Each arm of a spraying drone swings by hand through 119° on one pin, which in flight also bears the arm's bending: a lift of 500 N, up to 763 mm from the pin's axis. Measured down the pin from the top of the stack, the frame's two flanges lie at 2 to 10.5 and 64.7 to 73.2 mm, the arm's two lugs at 12.6 to 21.8 and 53.4 to 62.6, and plastic thrust faces end the stack at 0 and 75.17 mm; flanges and lugs are reamed to 12 mm. The pin must never squeeze this stack, must hold under vibration and spray chemicals, and must come out when an arm is changed; 120,000 are needed a year.

The bending comes to 382 N m. Over the 62.7 mm between the flanges' middles that is 6.1 kN on each. It acts 10.9 mm from the lug's middle, so the pin bends with 67 N m, about 400 MPa at 11.94 mm diameter. An 8 mm pin would see over 1,300. I take 42CrMo4, hardened to 36 HRC, which leaves a wide margin.

At this number the pin is cold headed with a 17 mm hexagon, its thread is rolled, and the shank is ground to run with 0.06 mm of play in the reamed bores. Zinc protects it.

The shank is 75.5 mm long, 0.33 mm longer than the stack. The milled flanges (0.1 mm), the two moulded thrust faces (0.05 each) and the shank itself (0.05) can together take 0.25 mm, which still leaves 0.08 mm of play. A shank of 75.2 mm would be only 0.03 mm longer than the stack, and the nut could squeeze it. A washer and an M10 lock nut seat on the shank's shoulder, so the nut can be tightened while the arm still swings, but not fully. The shoulder is 11.4 mm across at its end and the washer's bore 10.2, which leaves 20 mm² to bear on; a full preload of 25 kN would sink it into the stainless washer with over 1,200 MPa. I limit the nut to 10 N m above its running torque, which gives about 5 kN and 250 MPa; its locking insert keeps it from turning. A short groove separates shoulder and thread.

The part in OpenSCAD (millimetres):

```openscad
// Hinge pin.

$fn = 96;

FORK_TOP = 35.5;
PIN_D = 12;
SHIM_T = 2;

PIN_SHANK = 2 * (FORK_TOP + SHIM_T) + 0.5;  // 0.33 longer than the stack, so that the nut never squeezes it
PIN_THREAD = 17;
PIN_HEAD = [17, 5];  // across flats, height

module head() {
    linear_extrude(PIN_HEAD[1])
        circle(d = PIN_HEAD[0] / cos(30), $fn = 6);
}

// Shank, thread undercut and thread; the top reaches 1 into the head.
module shank() {
    rotate_extrude()
        polygon([
            [0, 1],
            [PIN_D / 2 - 0.03, 1],
            [PIN_D / 2 - 0.03, -PIN_SHANK + 1],
            [5.7, -PIN_SHANK],
            [4.5, -PIN_SHANK],
            [4.5, -PIN_SHANK - 1.5],
            [5, -PIN_SHANK - 1.5],
            [5, -PIN_SHANK - PIN_THREAD],
            [0, -PIN_SHANK - PIN_THREAD]
        ]);
}

union() {
    head();
    shank();
}
```
